This part closes the end of the round housing on a robot arm's shoulder, over the motor's brake. It comes off only when the brake is serviced.

Take the housing's end face and axis as datum. The face is 96 mm in outside diameter with a 74 mm opening. A channel for the brake's lead cuts into the rim and reaches 45.5 mm from the axis. Four M3 threads, 7 mm deep, lie on an 82 mm circle, 90 degrees apart. The brake and its screw heads end 0.5 mm below the face.

The arm is hosed down, and the joint is bedded in sealant. Someone may push on it with 300 N. Yearly need: 40.

Nothing stands above the housing's face, so a flat disc does the job and no dish has to be machined. It is laser cut from 2 mm 6061-T6 and anodised black.

The diameter is 95 mm. That leaves the edge 0.5 mm inside the housing all round, where it can't catch, and still covers the lead's channel by 2 mm for the sealant. Much smaller, and the channel would open to the hose.

A 300 N push is worst on a small spot in the middle of the 74 mm opening, say 20 mm across. The stress is 1.5 × 300 / (π × 2²) × (1 + 1.33 × ln(37 / 10)) = 98 MPa, well below the alloy's yield of about 240 MPa. The disc's stiffness is 69 000 × 2³ / (12 × (1 − 0.33²)) = 51 600 N mm, so it sags by at most 3.33 × 300 × 37² / (16 × π × 1.33 × 51 600) = 0.4 mm, and stays clear of the brake 0.5 mm below.

Four 3.4 mm holes on the 82 mm circle match the threads.

CAD program (build123d, mm):

```python
"""Drum cover. Z is the housing's axis and points outward; the housing's end face lies at z = 104."""

import math
from build123d import *

def polar(radius, angle, at=(0, 0)):
    return (at[0] + radius * math.cos(math.radians(angle)), at[1] + radius * math.sin(math.radians(angle)))


def bolt_circle(diameter, count, start=0, at=(0, 0)):
    return [polar(diameter / 2, start + 360 * k / count, at) for k in range(count)]


CLEAR = {3: 3.4, 4: 4.5, 5: 5.5, 6: 6.6, 8: 9, 10: 11, 16: 16.5, 20: 20.5}
ORIGIN = [(0, 0)]
DRUM_END = 104
DRUM_COVER = 106
DRUM_COVER_SCREWS = bolt_circle(82, 4)


def across(axis, height):
    """The sketch plane square to an axis; its (u, v) are (y, z), (x, z) or (x, y)."""
    return {"X": Plane.YZ.offset(height), "Y": Plane.XZ.offset(-height), "Z": Plane.XY.offset(height)}[axis]


def way(axis, sign=1):
    return Vector(*(math.copysign(axis == a, sign) for a in "XYZ"))


def pad(faces, start, end, axis="Z", mode=Mode.ADD):
    faces = faces if isinstance(faces, list) else [faces]
    extrude([across(axis, start) * face for face in faces], amount=abs(end - start), dir=way(axis, end - start), mode=mode)


def boss(diameter, start, end, at=ORIGIN, axis="Z", mode=Mode.ADD):
    pad([Pos(*p) * Face(Wire.make_circle(diameter / 2)) for p in at], start, end, axis, mode)


def hole(diameter, start, end, at=ORIGIN, axis="Z"):
    boss(diameter, start, end, at, axis, Mode.SUBTRACT)


with BuildPart() as piece:
    boss(95, DRUM_END, DRUM_COVER)
    hole(CLEAR[3], DRUM_END, DRUM_COVER, DRUM_COVER_SCREWS)

result = piece.part
```
